- One long side of a welding cart's chassis, 1,320 × 680 mm outside. Datum: its front outer corner, at the underside.
- End rails of 44.45 mm square tube meet it at both ends, with the outside corners flush.
- Cross rails of the same section butt against its inner face at 260, 545, 790, 1,022 and 1,160 mm. Posts stand on it at 545 and 1,298 mm.
- It fills the 44.45 mm between the castor plates below and the deck above.
- The deck's M5 screws come from above at 62, 185, 309 and 460 mm, 22.2 mm in from the outer face, and reach 9 mm down.
- Load: 1,520 N spread along it, doubled for bumps. The castors are at 73 and 1,268 mm.
- Workshop floor with weld spatter; everything round it is welded steel.
- 200 a year.

The neighbours are welded steel of 44.45 mm section, so I saw this rail from the same square tube in S235, with a 2.4 mm wall. Treated as a simple beam between the castors, it sees 3,040 N × 1.195 m / 8 = 454 N m. Its section modulus is 5,210 mm³, which gives 87 MPa against a yield of 235 MPa.

Both ends are mitred at 45 degrees, 1,320 mm long outside and 1,231 mm inside. The corners close without an open tube end.

A 2.4 mm wall holds only three M5 threads. The top wall therefore has four 10.1 mm holes at the deck's screw places, for round weld-in nuts 10 mm across and 10 mm long. They take the full 9 mm of screw. The holes go through the top wall only, so the underside, which is in tension, stays whole. At the 460 mm hole, without counting its nut, the stress is about 90 MPa.

CAD program (CadQuery, mm):

```python
"""Far side rail."""

import cadquery as cq

CART_L = 1320
TUBE, TUBE_WALL, TUBE_R = 44.45, 2.4, 3
DECK_SCREW_X = (62, 185, 309, 460)
BUSH_D = 10

# Square tube along x, about its middle; a mitred end is longest at +y.
half = TUBE / 2
bore = (
    cq.Workplane("XY")
    .box(CART_L, TUBE - 2 * TUBE_WALL, TUBE - 2 * TUBE_WALL)
    .edges("|X")
    .fillet(TUBE_R - TUBE_WALL)
)
rail = cq.Workplane("XY").box(CART_L, TUBE, TUBE).edges("|X").fillet(TUBE_R).cut(bore)

for end in (1, -1):
    mitre = (
        cq.Workplane("XY", origin=(0, 0, -half))
        .polyline([(end * CART_L / 2, half), (end * (CART_L / 2 - TUBE), -half), (end * CART_L / 2, -half)])
        .close()
        .extrude(TUBE)
    )
    rail = rail.cut(mitre)

bush_holes = (
    cq.Workplane("XY", origin=(0, 0, half))
    .pushPoints([(x - CART_L / 2, 0) for x in DECK_SCREW_X])
    .circle((BUSH_D + 0.1) / 2)
    .extrude(-(TUBE_WALL + 1))
)

result = rail.cut(bush_holes)
```
